- Input gear of a planetary stage in a wheel hub motor. It takes the rotor's torque to three planets.
- Heights run along the axle from the hub's inner face.
- Planets: module 1, 31 teeth, 20 degree pressure angle, on a 24 mm radius, from 57 to 65 mm.
- Rotor: aluminium, with an 18.99 mm bore that ends at 56 mm. A bearing fills the same bore up to 53 mm.
- A fixed shaft of 9.98 mm passes through the middle and must not be touched.
- A fixed carrier plate begins at 65.5 mm.
- Torque 0.6 N m continuous, 1.1 N m peak, both ways, at 280 rpm.
- Greased and sealed for life.
- 120,000 a year.

A 24 mm centre distance at module 1 with 31 planet teeth leaves 17 teeth for the sun. At 120,000 a year sintering forms teeth, boss and bore in one pressing, and only the boss is ground.

At peak each planet takes 1.1 / (0.0085 x 3) = 43 N. Over 8 mm of face that is 43 / (8 x 0.30) = 18 MPa at the tooth root, little for sintered steel.

The boss is 19.06 mm across, 0.07 over the rotor's bore. It starts at 53.2 mm, clear of the bearing, so about 2.8 mm of it grips. Even at a pressure of only 20 MPa that holds 0.1 x 20 x 167 mm² x 9.5 mm = 3.2 N m, three times the peak. The tooth tips lie on 19.0 mm, within the boss, so the blank is one simple step.

The 10.6 mm bore clears the fixed shaft by 0.3 mm all round and leaves about 2 mm of steel under the teeth. The teeth end at 65 mm, 0.5 short of the carrier.

The model, in CadQuery:

```python
"""Sun gear."""

import math
import cadquery as cq

MODULE = 1
SUN_TEETH = 17
GEAR_Z = 57
GEAR_W = 8
SUN_BOSS = (19.06, 53.2, 56.5)  # diameter, from, to


def polar(radius, angle):
    return radius * math.cos(math.radians(angle)), radius * math.sin(math.radians(angle))


def rod(d, z0, z1):
    return cq.Workplane("XY", origin=(0, 0, z0)).circle(d / 2).extrude(z1 - z0)


def gear(teeth, tip, root, thick, z0, z1):
    """Involute teeth at 20 degrees, the first on +X; thick is a tooth's thickness on the pitch circle."""
    pitch = MODULE * teeth / 2
    base = pitch * math.cos(math.radians(20))

    def unwound(r):
        angle = math.acos(min(base / r, 1))
        return math.degrees(math.tan(angle) - angle)

    def half(r):
        return math.degrees(thick / 2 / pitch) + unwound(pitch) - unwound(r)

    outline = cq.Workplane("XY", origin=(0, 0, z0))
    for k in range(teeth):
        mid = 360 * k / teeth
        right, left = [[polar(r, mid + s * half(r)) for r in (root, base, (base + tip) / 2, tip)] for s in (-1, 1)]
        outline = outline.lineTo(*right[0]) if k else outline.moveTo(*right[0])
        outline = (
            outline.lineTo(*right[1])
            .threePointArc(right[2], right[3])
            .lineTo(*left[3])
            .threePointArc(left[2], left[1])
            .lineTo(*left[0])
        )
    return outline.close().extrude(z1 - z0)


def spur(teeth, z0, z1):
    return gear(teeth, MODULE * (teeth / 2 + 1), MODULE * (teeth / 2 - 1.25), MODULE * (math.pi / 2 - 0.1), z0, z1)


result = (
    rod(*SUN_BOSS)
    .union(spur(SUN_TEETH, SUN_BOSS[2], GEAR_Z + GEAR_W))
    .cut(rod(10.6, 50, 70))
)
```
